Four supports carry a cable tray along the side of a robot track, and people will stand on that tray.

- Fixed side: the vertical face of a 150 square steel beam, wall 8, outer corners rounded by 16.
- Tray: 216 wide, its middle 305 out from the beam's face, its underside 25 above the beam's underside.
- Load on one support: a fitter's 0.9 kN anywhere across the tray, out to its far edge at 413, or 1.2 kN when he stands on the tray's free end; plus 90 N of tray and chain at the middle.
- A skirt on the moving carriage passes 170 above the beam's underside. Nothing may reach it.
- Below, there is 130 to the floor.
- The support must allow the tray to be fitted from above.
- Coolant mist. 240 a year.

The far edge of the tray decides this part. With 0.9 kN there, the lever to the middle of the upright leg is about 405. A section of 50 x 15 has a modulus of 1,875 mm³, so it sees 194 MPa, and 14 more from tray and chain. S235 yields at 235.

I fold one strip to an angle: a 413 arm under the tray and a 122 leg up the beam. The fold, 24 inside, adds a fifth on its inner face: 250 MPa under 0.9 kN, already past 235. Under 1.2 kN the leg sees 273 MPa and the fold 328, and a support of S235 would stay slightly bent. That won't do under a standing man, so the strip is S355MC, which yields at 355 and takes this fold. It springs back from both loads, with 8% in hand at the fold; the leg would collapse only at 1.5 x 355 = 532, nearly twice its 273. A 12 mm plate would see over 400 under 1.2 kN and bend even in this steel. The leg goes up, not down, because the beam's flat face is there, and its top stays well below the skirt.

Two M8 screws, 36 apart, hold the leg to the beam. They sit high on it, for the longest lever against the pull. Two M5 threads in the arm, 80 apart, take the tray's screws from above. Laser-cut, folded, drilled and painted.

CAD program (CadQuery, mm):

```python
"""Tray bracket, folded from S355MC; S235 would yield in the fold.

x = 0 is the beam's face; z = 0 is the arm's underside, 10 above the beam's underside.
BEAM_X and CHAIN_X count from the middle of the track.
"""

import cadquery as cq

CLEAR = {3: 3.4, 4: 4.5, 5: 5.5, 6: 6.6, 8: 9.0, 10: 11.0, 16: 17.5, 20: 22.0}  # ISO 273, medium
BEAM = 150
BEAM_X = 575
BED_SIDE = BEAM_X + BEAM / 2
CHAIN_X = -955
TRAY_W = 216
BRACKET_W, BRACKET_T, BRACKET_R, BRACKET_H = 50, 15, 24, 122
BRACKET_L = -BED_SIDE - CHAIN_X + TRAY_W / 2
BRACKET_FORM = [
    (-BRACKET_L, 0),
    (0, 0),
    (0, BRACKET_H),
    (-BRACKET_T, BRACKET_H),
    (-BRACKET_T, BRACKET_T),
    (-BRACKET_L, BRACKET_T),
]
BRACKET_SCREW_ZS, TRAY_SCREW_XS = (70, 106), (-40, 40)  # M8; M5

BRACKET_TAPS = [(CHAIN_X + BED_SIDE + x, 0) for x in TRAY_SCREW_XS]

bracket = (
    cq.Workplane("XZ")
    .polyline(BRACKET_FORM)
    .close()
    .extrude(BRACKET_W / 2, both=True)
    .edges(cq.selectors.NearestToPointSelector((-BRACKET_T, 0, BRACKET_T)))
    .fillet(BRACKET_R)
    .edges(cq.selectors.NearestToPointSelector((0, 0, 0)))
    .fillet(BRACKET_R + BRACKET_T)
)
bracket = (
    bracket.copyWorkplane(cq.Workplane("YZ"))
    .pushPoints([(0, z) for z in BRACKET_SCREW_ZS])
    .hole(CLEAR[8], BRACKET_T)
    .copyWorkplane(cq.Workplane("XY", origin=(0, 0, BRACKET_T)))
    .pushPoints(BRACKET_TAPS)
    .hole(5, BRACKET_T)
)

result = bracket
```
